Two rotary gluing stations stand on this moving work surface. Coordinates are from the centre of the 200 mm square aluminium plate that carries it, right and rearward positive.

- The plate has M5 threads at x = ±68, y = -36 and 37. Screw heads mustn't stand proud.
- Stations at x = ±127, y = -9, each with a foot 78 x 110 mm: four M4 screws from above at ±31, ±39, and two projecting 5 mm dowels at 0, ±39.
- A cable-chain bracket fits underneath with M4 screws at x = -160, y = 5 and 58.
- Cables cross behind the stations on glued mounts 15 mm square.
- Room: 185 mm either side, 100 mm forward, 70 mm rearward.
- 10 kg of payload, possibly all at one end, besides stations of about 2.5 kg each.
- Accelerates at 4.8 m/s2, so weight counts. Hot glue drips on it.
- 200 a year.

I make it from 10 mm phenolic laminate, 340 x 160 mm. That weighs about 0.8 kg where aluminium would weigh 1.5, and glue at 140 C doesn't melt it.

Strength isn't the limit. With the full payload and a station at one end, 123 N acts 27 mm outside the supporting plate: 3.3 N m on a 160 x 10 mm section is 1.2 MPa.

The thickness is there for the threads. Stations and bracket screw into M4 holes tapped through the full 10 mm, which gives a plastic thread length to hold on. The four M5 screws into the plate are countersunk, and the stations' dowels drop into 5.03 mm reamed holes.

Behind the feet a strip 21 mm deep remains for the cable mounts. Facing, drilling and cutting out happen in one set-up, so the two stations are placed from the same zero.

The part in build123d (millimetres):

```python
"""Table. x and y are from the centre of the plate that carries it, z from the bench: the table's underside is z = 165."""

import math
from collections import namedtuple
from build123d import *

UP, DOWN, LEFT, RIGHT, FRONT, BACK = (Vector(v) for v in ((0, 0, 1), (0, 0, -1), (-1, 0, 0), (1, 0, 0), (0, -1, 0), (0, 1, 0)))
SIDES = (-1, 1)
PLATE = 8
THREAD = {3: (0.5, 2.5, 3.4, 6), 4: (0.7, 3.3, 4.5, 8), 5: (0.8, 4.2, 5.5, 9.5), 6: (1, 5, 6.6, 11), 8: (1.25, 6.8, 9, 14), 12: (1, 11, 12.5, 18)}
DOWEL = 5
SLIP = DOWEL + 0.03
TOP_PLATE_Z = 157
TABLE_Z, TABLE_T, TABLE_W, TABLE_Y = TOP_PLATE_Z + PLATE, 10, 340, (-93, 67)
TABLE_TOP = TABLE_Z + TABLE_T
TABLE_SCREWS = [(s * 68, y) for s in SIDES for y in (-36, 37)]
TABLE_BRACKET_SCREWS = [(-160, y) for y in (5, 58)]
FIXTURE_X = 127
FIXTURE_Y = -9
FIXTURE_SCREWS = [(s * 31, y) for s in SIDES for y in (-39, 39)]
FIXTURE_DOWELS = [(0, s * 39) for s in SIDES]


def shape(points):
    """A face in XY from corners (x, y) or (x, y, radius)."""
    corners, stops = [Vector(*p[:2]) for p in points], []
    for k, p in enumerate(points):
        here = corners[k]
        a, b = (corners[k - 1] - here).normalized(), (corners[(k + 1) % len(points)] - here).normalized()
        if len(p) == 2 or not p[2]:
            stops.append([here])
            continue
        half = math.acos(a.dot(b)) / 2
        stops.append([here + a * p[2] / math.tan(half), here + (a + b).normalized() * (p[2] / math.sin(half) - p[2]), here + b * p[2] / math.tan(half)])
    edges = []
    for this, following in zip(stops, stops[1:] + stops[:1]):
        if len(this) == 3:
            edges.append(Edge.make_three_point_arc(*this))
        if (this[-1] - following[0]).length > 1e-6:
            edges.append(Edge.make_line(this[-1], following[0]))
    return Face(Wire(edges))


def rect(x0, x1, y0, y1, r=0):
    return shape([(x0, y0, r), (x1, y0, r), (x1, y1, r), (x0, y1, r)])


def pad(faces, low, high, plane=Plane.XY, mode=Mode.ADD):
    """Extrudes sketches between two heights over a plane."""
    faces = faces if isinstance(faces, list) else [faces]
    extrude([plane.offset(low) * f for f in faces], high - low, dir=plane.z_dir, mode=mode)


Bore = namedtuple("Bore", "at way d depth through thread thread_depth counterbore countersink reamed")
BORES = []  # the holes of the piece being built, which its machine programs read


def drill(points, way, d, depth, through=True, thread=0, thread_depth=0, counterbore=None, countersink=0, reamed=False):
    """Holes that enter at the points from the given way; a blind one ends in the drill's point."""
    profile = [(thread, 0), (thread, -thread_depth)] if thread else []
    if counterbore:
        profile = [(counterbore[0], 0), (counterbore[0], -counterbore[1])]
    if countersink:
        profile = [(countersink, 0), (thread or d, ((thread or d) - countersink) / 2)] + profile[1:]
    if not thread or thread_depth < depth:
        top = profile[-1][1] if profile else 0
        profile += [(d, top)] * (not profile or profile[-1][0] != d) + [(d, -depth)]
    profile = [(0, 0), *profile, (0, -depth - (0 if through else 0.3 * d))]
    tool = Solid.revolve(Plane.XZ * shape([(p[0] / 2, p[1]) for p in profile]), 360, Axis.Z)
    add([seat(p, way) * tool for p in points], mode=Mode.SUBTRACT)
    BORES.extend(Bore(Vector(p), way, d, depth, through, thread, thread_depth, counterbore, countersink, reamed) for p in points)


def tap(points, way, m, depth, through=False):
    drill(points, way, THREAD[m][1], depth if through else depth + 2.5 * THREAD[m][0], through, m, depth)


def countersink(points, way, m, depth):
    drill(points, way, THREAD[m][2], depth, countersink=2.24 * m)


def ream(points, way, d, depth, through=True):
    drill(points, way, d, depth, through, countersink=d + 0.8, reamed=True)


def seat(point, way):
    return Plane(point, z_dir=way).location


def at_z(points, z):
    return [Vector(x, y, z) for x, y in points]


def moved(points, dx, dy=0):
    return [(x + dx, y + dy) for x, y in points]


with BuildPart() as part:
    pad(rect(-TABLE_W / 2, TABLE_W / 2, *TABLE_Y, 2), TABLE_Z, TABLE_TOP)
    countersink(at_z(TABLE_SCREWS, TABLE_TOP), UP, 5, TABLE_T)
    for s in SIDES:
        tap(at_z(moved(FIXTURE_SCREWS, s * FIXTURE_X, FIXTURE_Y), TABLE_TOP), UP, 4, TABLE_T, True)
        ream(at_z(moved(FIXTURE_DOWELS, s * FIXTURE_X, FIXTURE_Y), TABLE_TOP), UP, SLIP, TABLE_T)
    tap(at_z(TABLE_BRACKET_SCREWS, TABLE_TOP), UP, 4, TABLE_T, True)

result = part.part
```
